The controller cover on a small teaching drone needs a printed label on its top, 20,000 a year. The top is 17.9 x 23.9 mm with its edges rounded to 0.4 mm, so about 17.1 x 23.1 mm is flat. Narrow slots cut into both long edges and a shallow bay into one short edge, the rear one; the label may bridge them.

Under it lies a push button's lever, flush with the surface. Its tip is 2.4 mm across, in the middle of a 6 mm round opening, and moves down about 0.25 mm. The lever is 8.5 mm long, with a 0.8 mm slot along each side. The label must cover this opening and the slots, let a fingertip work the button, and spring flat again. Fingers rub it daily, indoors. A lamp shines through a 1.8 mm round hole in the top, 4.9 mm to the right of the top's middle and 3.8 mm behind it, seen from above with the front ahead; its light must show through the label.

The button decides the thickness. The film spans 1.8 mm from the lever's tip to the edge of the opening. Pushing the tip down 0.25 mm stretches that to √(1.8² + 0.25²) = 1.817 mm, about 1%. Where the slots leave the opening, the film spans only 0.8 mm and the lever still sinks about 0.15 mm: √(0.8² + 0.15²) = 0.814 mm, about 1.7%. PET takes both elastically and comes back flat; soft vinyl would slowly sag into the hole. Even at 0.05 mm the film adds to the force on the button. With PET's modulus of about 4000 MPa, the 1% stretch pulls with 4000 x 0.0096 x 0.05 = 1.9 N on each millimetre of edge, and 0.25/1.817 of that, 0.26 N, acts upward. Round the 3.8 mm of the tip's half circle this makes 1 N, and the film along the lever's sides adds at least as much again. A small push button takes about 2 N itself, so the label can double the force. A fingertip still manages that, and the adhesive gives a little, which lowers it; the feel is to be tried on the first labels.

PET also stands up to rubbing; the print on it needs a clear UV-cured varnish to do the same. I take it white and self-adhesive, and cut it from the roll with a steel-rule die, since the outline is a plain rectangle. White film this thin lets the lamp glow through if the print leaves that spot bare; whether it is bright enough is to be tried.

It measures 16.8 x 23 mm, which fits the flat area if it is centred. As drawn it lies 0.3 mm nearer the front, where its edge runs about 0.3 mm onto the rounding, so its hold there is to be tested. Even centred it has only 0.05 mm to spare at each end, less than the error in placing a label. If an edge lifts, cut the label to 16 x 22 mm, which leaves 0.55 mm all round. The corners are rounded to 1.2 mm, because a sharp corner is the first to peel.

CAD program (CadQuery, mm):

```python
"""Label."""

import cadquery as cq

LABEL = (16.8, 23, 0.05)
LABEL_R = 1.2

result = (
    cq.Workplane("XY")
    .box(*LABEL, centered=(True, True, False))
    .edges("|Z")
    .fillet(LABEL_R)
)
```
